Vacuum reaches a vertically moving head through an 8 mm tube that slides inside a fixed sleeve. An arm 16 mm thick, with a 22 mm hole and an M4 set screw from the side, holds the sleeve; heights count from the arm's top face. The tube enters from below, and its tip moves between 54 mm below and 106 mm above that face. At the top of its travel, the head itself comes up to 73 mm below. The sleeve holds a bush 8 mm high and a rod seal 4 mm high, both 14 mm outside, and at its top an M12 x 1.5 hose elbow with 7 mm of thread. Suction is 0.8 bar. One sleeve per machine makes 40 a year.

The tube's travel and the rising head fix the length almost to the millimetre. The lower end stops 71 mm below the arm's top, which leaves 2 mm to the head. A 14 mm pocket there, 12 mm deep, takes the seal and then the bush, pressed in below it to keep it in place. The tube's tip still reaches 5 mm past the seal at its lowest. A sharp mouth can cut the seal on its way in, so the pocket's has a chamfer of 0.5 mm at 45°; the bush keeps 7.5 mm of its grip.

At the top, the tip rises to 106 mm. The threaded port begins there and is 10 mm deep, so the elbow's 7 mm shank stays 3 mm clear. The whole sleeve is 187 mm long.

It is turned from 6061 and anodised. The 22 mm neck passes through the arm, and the 36 mm upper part rests on it with a shoulder. Between the ends the bore is 10.5 mm, so the tube touches only bush and seal.

The part in build123d (millimetres):

```python
"""Sleeve. A pressed bush guides the tube and keeps the seal in its lower end; the hose's elbow sits in an M12 x 1.5 thread at the top. z = 0 lies 28 above the arm's top face."""

from build123d import *

LEAD_IN = 0.5  # chamfers at the neck's lower end: round its outside, and at the pocket's mouth
SLEEVE_Z, SLEEVE_D, SLEEVE_NECK, SLEEVE_BORE, ARM_Z = (-99, 88), 36, 22, 10.5, (-44, -28)
SEAL_D, SEAL_L, SEAL_BUSH_L, ELBOW_THREAD = 14, 4, 8, (12, 1.5)


def outline(plane, corners):
    """A closed sketch; a corner (u, v, radius) is rounded."""
    with BuildSketch(plane) as sketch:
        with BuildLine():
            Polyline(*[corner[:2] for corner in corners], close=True)
        make_face()
        for u, v, radius in (corner for corner in corners if len(corner) == 3):
            fillet(sketch.vertices().sort_by_distance((u, v, 0))[0], radius)
    return sketch.sketch


def lathe(*corners):
    """Turns the half section (radius, z) about z."""
    revolve(outline(Plane.XZ, corners), Axis.Z)


(low, top), r, neck, port = SLEEVE_Z, SLEEVE_D / 2, SLEEVE_NECK / 2, ELBOW_THREAD[0] / 2
floor = low + SEAL_BUSH_L + SEAL_L
with BuildPart() as sleeve:
    lathe((SEAL_D / 2 + LEAD_IN, low), (neck - LEAD_IN, low), (neck, low + LEAD_IN), (neck, ARM_Z[1]), (r, ARM_Z[1]), (r, top - 1), (r - 1, top), (port, top),
          (port, top - 10), (SLEEVE_BORE / 2, top - 10), (SLEEVE_BORE / 2, floor), (SEAL_D / 2, floor), (SEAL_D / 2, low + LEAD_IN))

result = sleeve.part
```
